The electronics room of a gripper needs a lid that also passes the gripper's weight to the arm. Take z 0 as the lid's underside and x, y from the body's centre, in mm. The housing, 115×66 with R5 corners, ends at z -2.5. Its pillars, 4 in radius, have M4 threads at (±50.5, ±26) and M3 threads at ±(50.5, 18). An opal plastic ring, 3 wide and 2.4 high, lies between housing and lid, flush outside, and must not be crushed. A flat arm plate lies on top. Two 6 mm sleeves at (±50.5, 26) run from the housing through the lid into that plate. The circuit board's top is at z -2.4, with plugs 2 high. Its power stage at (-3.5, 11) has a 13×13×2 soft thermal pad, stuck straight onto the board's top, that should be squeezed to 1.5. A crash puts 51 N m through the joint. Dry workshop air, IP40. We build 400 a year.

The lid must conduct heat and take the M4 screws' clamping force, so it is 6061, milled and anodised. It is 3.5 mm thick. Feet 2.5 mm high stand on the housing's pillars and carry that force. The plastic ring is 0.1 mm lower, so it isn't crushed. The same feet centre the ring, with 0.1 mm of play.

A 1.7 mm pocket in the underside saves weight and gives plugs and leads more room. In it a 14 mm square boss reaches down to z -0.9, which leaves 1.5 mm for the thermal pad. The M3 screws are countersunk so that the arm plate lies flat. Both sleeve holes are at the rear, so the lid fits only one way round and the boss always lands on the power stage. The underside and sleeve holes are cut first, then the top.

The model, in FreeCAD:

```python
"""Top cover."""

import FreeCAD as App
import Part
from FreeCAD import Vector

LENGTH, DEPTH, CORNER_R = 115, 66, 5
GUARD_H = 13
HOUSING_H = 58
BAND_H = 2.5
COVER_T = 3.5
LEAD = 0.3  # lead-in of bores, and the chamfer round the top edge
TIP_H, LAP_H, POST_H, FOOT_T = 65, 23, 40, 11
SLEEVE_D = 6
JAW_PROUD = 1.5
POCKET_R = 5.2
PLAY = 0.1
COVER_POCKET_DEEP = 1.7
STACK_X, STACK_Y, PILLAR_R, COVER_SCREW_Y = 50.5, 26, 4, 18
BAND_W = 3
Z_POST = TIP_H - LAP_H
Z_FOOT = Z_POST + POST_H
Z_JAW = Z_FOOT + FOOT_T
Z_GUARD = Z_JAW + JAW_PROUD
Z_HOUSING = Z_GUARD + GUARD_H
Z_BAND = Z_HOUSING + HOUSING_H
Z_COVER = Z_BAND + BAND_H
BOARD_T, BOARD_DROP = 1.6, 1.5
Z_BOARD = Z_BAND - BOARD_DROP
PAD_AT = (-3.5, 11)
PAD_W = 14
PAD_GAP = 1.5
CLEARANCE = {2: 2.2, 2.5: 2.7, 3: 3.4, 4: 4.5, 5: 5.5, 6: 6.6}
SUNK_HEAD_D = 6.8  # countersink of an ISO 10642 M3 screw


def opposite(points):
    """The points, and the same again half a turn on."""
    return [*points, *((-x, -y) for x, y in points)]


def four(x, y):
    return opposite([(x, y), (-x, y)])


STACK_SCREWS = four(STACK_X, STACK_Y)
STACK_SLEEVES = [(-STACK_X, STACK_Y), (STACK_X, STACK_Y)]  # both at the rear, so lid and arm plate go on one way only
COVER_SCREWS = opposite([(STACK_X, COVER_SCREW_Y)])


def turned(points):
    """A solid of revolution about z, from (radius, z) corners."""
    corners = [Vector(r, 0, z) for r, z in points]
    face = Part.Face(Part.makePolygon(corners + corners[:1]))
    return face.revolve(Vector(0, 0, 0), Vector(0, 0, 1), 360)


def bore(d, depth, lead=LEAD):
    """A hole with a lead-in, down from z = 0."""
    return turned([(0, 0), (d / 2 + lead, 0), (d / 2, -lead), (d / 2, -depth), (0, -depth)])


def countersunk(depth):
    return bore(CLEARANCE[3], depth, lead=(SUNK_HEAD_D - CLEARANCE[3]) / 2)


def sink(part, cutter, points, z):
    """Takes the cutter out of the part at each point."""
    for x, y in points:
        part = part.cut(cutter.translated(Vector(x, y, z)))
    return part


def rounded_box(length, width, height, radius, centre=(0, 0), z=0.0):
    """A box with rounded upright edges, centred in x and y, up from z."""
    x, y = centre
    box = Part.makeBox(length, width, height, Vector(x - length / 2, y - width / 2, z))
    upright = [e for e in box.Edges if e.BoundBox.ZLength > height / 2]
    return box.makeFillet(radius, upright)


def slot(x, y, spacing, radius, height, z):
    """A slot along y, centred on (x, y), up from z."""
    low, high = y - spacing / 2, y + spacing / 2
    a, b = Vector(x + radius, low, z), Vector(x + radius, high, z)
    c, d = Vector(x - radius, high, z), Vector(x - radius, low, z)
    wire = Part.Wire([
        Part.LineSegment(a, b).toShape(),
        Part.Arc(b, Vector(x, high + radius, z), c).toShape(),
        Part.LineSegment(c, d).toShape(),
        Part.Arc(d, Vector(x, low - radius, z), a).toShape(),
    ])
    return Part.Face(wire).extrude(Vector(0, 0, height))


def cover_feet():
    """The feet that stand on the housing's pillars and centre the plastic ring."""
    feet = []
    for x, y in opposite([(-STACK_X, STACK_Y)]):
        feet.append(Part.makeCylinder(PILLAR_R - PLAY, BAND_H, Vector(x, y, -BAND_H)))
    for x, y in opposite([(STACK_X, (STACK_Y + COVER_SCREW_Y) / 2)]):
        feet.append(slot(x, y, STACK_Y - COVER_SCREW_Y, PILLAR_R - PLAY, BAND_H, -BAND_H))
    return feet


def cover_pocket():
    return rounded_box(2 * (STACK_X - PILLAR_R - 0.5), DEPTH - 2 * (BAND_W + 0.5), COVER_POCKET_DEEP, POCKET_R)


HEAT_BOSS_H = Z_COVER - Z_BOARD - BOARD_T - PAD_GAP


def heat_boss():
    return rounded_box(PAD_W, PAD_W, COVER_POCKET_DEEP + HEAT_BOSS_H, 2, PAD_AT, -HEAT_BOSS_H)


cover = rounded_box(LENGTH, DEPTH, COVER_T, CORNER_R)
top_edges = [e for e in cover.Edges if abs(e.CenterOfMass.z - COVER_T) < 1e-4]
cover = cover.makeChamfer(LEAD, top_edges)
cover = cover.multiFuse(cover_feet()).removeSplitter()
cover = cover.cut(cover_pocket())
cover = cover.fuse(heat_boss()).removeSplitter()
cover = sink(cover, bore(CLEARANCE[4], COVER_T + BAND_H), STACK_SCREWS, COVER_T)
cover = sink(cover, bore(SLEEVE_D, COVER_T + BAND_H), STACK_SLEEVES, COVER_T)
cover = sink(cover, countersunk(COVER_T + BAND_H), COVER_SCREWS, COVER_T)

result = cover
Part.show(result)
```
